Face of a small drone camera. It closes the housing, and it alone decides whether the lens points straight.

With the origin on the camera's tilt axis and x along the view: the rear half ends at x 3, 19.6 wide and 15 high with 5.2 corners and 1.2 walls, open toward you. The camera module is a block 8.5 mm square, from x 4.4 to 8.8. Its lens barrel, 7 across, runs on to x 10.6. Two posts in the rear half end at x 4.4, on the back of the block. The camera's lead leaves through a slot in the rear half's right wall, as seen along the view: 1.6 high, level with the tilt axis and open to the joint.

The drone may land nose first in grass, and people put it down on its face, so the glass shouldn't be the foremost point. A pocket guard closes in front at x 13. The two halves are joined for good after the module is in. 50,000 a year.

Aim comes from this piece, so it holds the module on every side. The block's face rests on the front wall, whose inside is at x 8.8, and six ribs, one at the left, one at the right and a pair each above and below, stand 0.055 off the block at that wall and, by their draft, 0.1 off it at its back. The rear posts only back it: they end where the block does, so they don't squeeze it, and a block 0.1 thin is loose by 0.1. So every module is pressed onto the front wall and fixed with a drop of adhesive at each rib before the halves are joined.

The pairs keep the picture level. Each rib is 1.24 wide, and a single one at the middle of each side would let the block turn 4° about the view before it touched them. The pairs, 6 between centres, leave 0.9°.

The ribs run on past the joint by 1.2, with their tips stepped back to fit inside the rear half's walls. They don't line the halves up well enough by themselves: the right tip, 1.04 wide, faces the 1.6 slot for the lead, so nothing stops the face from slipping that way, and the pairs' tips, 0.12 off the rear half's walls, let it turn 2° about the view. So a jig holds both halves flush by their outsides while the cement sets.

Round the lens a tapered collar, 10 across at its root, rises to x 10.8, which is 0.2 beyond the barrel, so a flat surface meets the collar first. The hole is 7.2 for the 7 mm barrel.

It is moulded in ABS and pulled along the view, with 1.2 mm walls. The outside starts at the rear half's outline and leans in by 3°; a 1.2 radius rounds the front edge.

CAD program (CadQuery, mm):

```python
"""Camera front."""

import math
import cadquery as cq

WALL = 1.2
PLAY = 0.2
CAMERA_W, CAMERA_H, CAMERA_R = 19.6, 15, 5.2
CAMERA_SEAM = 3
CAMERA_FRONT = 10
SENSOR = 8.5
RIB_PITCH = 6  # of the pairs above and below the camera module
LENS_D = 7


def tan(degrees):
    return math.tan(math.radians(degrees))


def forward(x):
    """Drawn as (y, z) and raised along x."""
    return cq.Workplane("YZ", origin=(x, 0, 0))


def camera_front_skin(wall=0):
    inset = wall - wall * tan(3)
    face = (
        cq.Sketch()
        .rect(CAMERA_W - 2 * inset, CAMERA_H - 2 * inset)
        .vertices()
        .fillet(CAMERA_R - inset)
    )
    return forward(CAMERA_SEAM - wall).placeSketch(face).extrude(CAMERA_FRONT - CAMERA_SEAM, taper=3)


grip, inner = SENSOR / 2 + 0.1, CAMERA_FRONT - WALL

front = (
    camera_front_skin()
    .faces(">X")
    .edges()
    .fillet(1.2)
    .union(forward(CAMERA_FRONT - 0.5).circle((LENS_D + 3) / 2).extrude(1.3, taper=10))
    .cut(camera_front_skin(WALL))
    .cut(forward(inner - 1).circle((LENS_D + PLAY) / 2).extrude(CAMERA_FRONT + 3 - inner))
)

# six ribs centre the camera module, keep it level and are glued to it; their ends enter the back
pair = (RIB_PITCH / 2, -RIB_PITCH / 2)
rib_height = inner + 0.5 - CAMERA_SEAM
narrowing = 2 * rib_height * tan(0.6)
for turn, half, places in (
    (0, CAMERA_W / 2, (0,)),
    (90, CAMERA_H / 2, pair),
    (180, CAMERA_W / 2, (0,)),
    (270, CAMERA_H / 2, pair),
):
    start, end = grip - 0.05, half - 0.7
    tip_start, tip_end = grip + 0.1, half - WALL - 0.1
    for y in places:
        rib = (
            forward(CAMERA_SEAM)
            .center((start + end) / 2, y)
            .rect(end - start - narrowing, 1.24 - narrowing)
            .workplane(offset=rib_height)
            .rect(end - start, 1.24)
            .loft(ruled=True)
        )
        tip = (
            forward(CAMERA_SEAM - 1.2)
            .center((tip_start + tip_end) / 2, y)
            .rect(tip_end - tip_start, 1.04)
            .extrude(1.2)
        )
        front = front.union(rib.union(tip).rotate((0, 0, 0), (1, 0, 0), turn))

result = front
```
